- A rigid hood lies over the four fingers of a powered hand brace, but is open toward the palm. This part closes that side, so that the fingers stay in and the hood can press on an object.
- Hood, from its bend toward the fingertips: 78 mm wide and 33 mm deep at 0, 54 mm wide and 18 mm deep at 38 mm. It has a rounded roof, and its middle shifts 4 mm toward the thumb.
- A grip facing is sewn to the palm side.
- Cloth tape 18 mm wide is glued over this part's seam, which runs along the roof, 8 mm to the thumb side of the hood's middle at the bend.
- Load: 22 N from a held bottle, pressing toward the fingers.
- Fingers differ in length, and slide in and out endwise.
- Worn against skin; sweat.
- 30 a year.

Fingers press on this part from inside and a bottle from outside, so it should be soft and have no hard edge at the palm. A rigid palm plate would need its own fixing and padding. Stretch cloth 1 mm thick does the job as a sleeve right round the hood, where the roof gives area for glue.

The sleeve is 38 mm long, as long as the hood beyond its bend. It tapers with the hood from 80 mm to 56 mm wide outside, so it lies close without a fold to catch. The palm side runs flat between its rounded edges, which gives the facing an even bed.

Both ends are open. Fingers enter at the bend, and long ones reach out at the tip, so one length suits any finger.

The cloth is drawn round a last of the hood's tip, its two edges are butted along the roof and joined by the glued tape, and both hems are trimmed.

CAD program (CadQuery, mm):

```python
"""Finger cover. A sleeve of stretch cloth: it closes the hood on the palm side. Its end is open, for fingers of any length"""

import math
import cadquery as cq

HOOD_DEPTH = 33
HOOD_HALF = 39
HOOD_SLOPE = 28
CROWN_R = 40
CORNER_SHARE = 0.3
TIP_ROWS = [  # from the bend: z, middle y, depth, half width, slope of the roof
    (0, 0, HOOD_DEPTH, HOOD_HALF, HOOD_SLOPE),
    (13, -1, 29, 36.5, 26),
    (26, -2.5, 23, 32, 23),
    (38, -4, 18, 27, 20),
]
COVER_T = 1


def roof_peak(depth, slope):
    """Where the two slopes of the hood's roof would meet, above its rounded crown."""
    return depth + CROWN_R * (1 / math.cos(math.radians(slope)) - 1)


def arch(z, y, depth, half, slope, inset=0):
    """Section round the fingers: flat toward the palm, a roof with a rounded crown over them."""
    peak, side = roof_peak(depth, slope) - inset / math.cos(math.radians(slope)), half - inset
    palm, eaves = inset, peak - side * math.tan(math.radians(slope))
    section = (
        cq.Sketch()
        .polygon([(palm, -side), (eaves, -side), (peak, 0), (eaves, side), (palm, side), (palm, -side)])
        .vertices("not >X")
        .fillet(CORNER_SHARE * depth - inset)
        .reset()
        .vertices(">X")
        .fillet(CROWN_R - inset)
        .reset()
    )
    return section.faces().val().outerWire().moved(cq.Location((0, y, z)))


def hood_tip(grow=0):
    """The solid round the fingers beyond the bend, grown by a thickness of cloth."""
    sections = [arch(*row, inset=-grow) for row in TIP_ROWS]
    return cq.Workplane(obj=cq.Solid.makeLoft(sections))


outside, inside = hood_tip(COVER_T), hood_tip()
cover = outside.cut(inside)

result = cover
```
